- A finger button in the glass top of a household robot. It passes a press to a small switch and, in one of its two places, lets a red or green lamp below shine through.
- Heights are from the floor: glass from 69 to 72 mm, with a hole 14.5 mm across.
- The cover under the glass has a hole 16.8 mm across, from 66.5 to 69 mm.
- The switch's plunger is 3.5 mm across, ends at 66.5 mm, moves 0.3 mm and trips at 1.6 N.
- The button goes in from above before the glass is laid on, and must not fall out afterwards.
- It should be flush with the glass and wipe clean.
- 120,000 a year, two per robot.

The lamp calls for a plastic that passes light and a finger calls for a tough one, so it is moulded in tinted PC.

The cap is 14 mm across, which leaves 0.25 mm all round in the glass, and ends flush at 72 mm with a rounded edge. A flange 16.4 mm across lies under the glass and keeps the button in. It stops 0.35 mm short of the glass, so the button rests on the switch and doesn't jam against the plate.

A central peg, 2.6 mm across at its end, reaches down to the plunger at 66.5 mm. Round it the cap is hollow, with a top 1.8 mm thick; this lets the light spread and avoids the deep sink mark of a solid cap. A shallow one can still show over the peg, which is 2.8 mm thick at its root and so thicker than the top. If the first mouldings show it, the peg must become a cross of ribs 1 mm thick.

One side of the flange has a flat 0.5 mm deep. The gate sits there, so its stub can't rub in the cover's hole.

The model, in build123d:

```python
"""Button."""

from build123d import *

DRAFT = 0.6  # degrees, the default of prism(); not used on this part, whose section is drawn with its own tapers
VESTIGE = 0.5  # room for what is left of a gate, where a face runs, slides or seats
HEIGHT = 72
DECK = 66.5
GLASS_Z = 69
BUTTON_D = 14
BUTTON_FLANGE = 1.2


def outline(*corners, r=0):
    """A polygon; a corner is (x, y) or (x, y, radius)."""
    face = Face(Wire.make_polygon([(c[0], c[1], 0) for c in corners]))
    for c in corners:
        if radius := c[2] if len(c) > 2 else r:
            face = face.fillet_2d(radius, [face.vertices().sort_by_distance((c[0], c[1], 0))[0]])
    return face if face.normal_at().Z > 0 else -face


def rect(x0, x1, y0, y1, r=0):
    return outline((x0, y0), (x1, y0), (x1, y1), (x0, y1), r=r)


def prism(face, z0, z1, draft=DRAFT):
    """Extrudes a sketch from z0 to z1; it narrows toward z1 by the draft."""
    solid = Solid.extrude(face.moved(Pos(0, 0, z0)), (0, 0, z1 - z0))
    if not draft:
        return solid
    sides = [f for f in solid.faces() if abs(f.normal_at().Z) < 0.01]
    return solid.draft(sides, Plane((0, 0, z0), z_dir=(0, 0, z1 - z0)), draft)


def slab(face, z0, z1):
    return prism(face, z0, z1, 0)


def block(x0, x1, y0, y1, z0, z1):
    return slab(rect(x0, x1, y0, y1), z0, z1)


def turned(*points, at=(0, 0), start=0, arc=360):
    """Revolves a section drawn in (radius, z), as corners or as a sketch."""
    section = points[0] if isinstance(points[0], Face) else outline(*points)
    return Solid.revolve(section.moved(Plane.XZ.location), arc, Axis.Z).moved(Pos(at[0], at[1]) * Rot(0, 0, start))


def cut(*solids):
    add(list(solids), mode=Mode.SUBTRACT)


r, rim = BUTTON_D / 2, BUTTON_D / 2 + BUTTON_FLANGE
with BuildPart() as button:
    add(turned((0, DECK), (1.3, DECK), (1.4, HEIGHT - 1.8), (r - 1.4, HEIGHT - 1.8), (r - 1.3, GLASS_Z - 1.4), (rim, GLASS_Z - 1.4), (rim, GLASS_Z - 0.35), (r, GLASS_Z - 0.35), (r - 0.05, HEIGHT, 0.6), (0, HEIGHT)))
    cut(block(rim - VESTIGE, rim + 1, -r, r, DECK, HEIGHT))  # flat for the gate

result = button.part
```
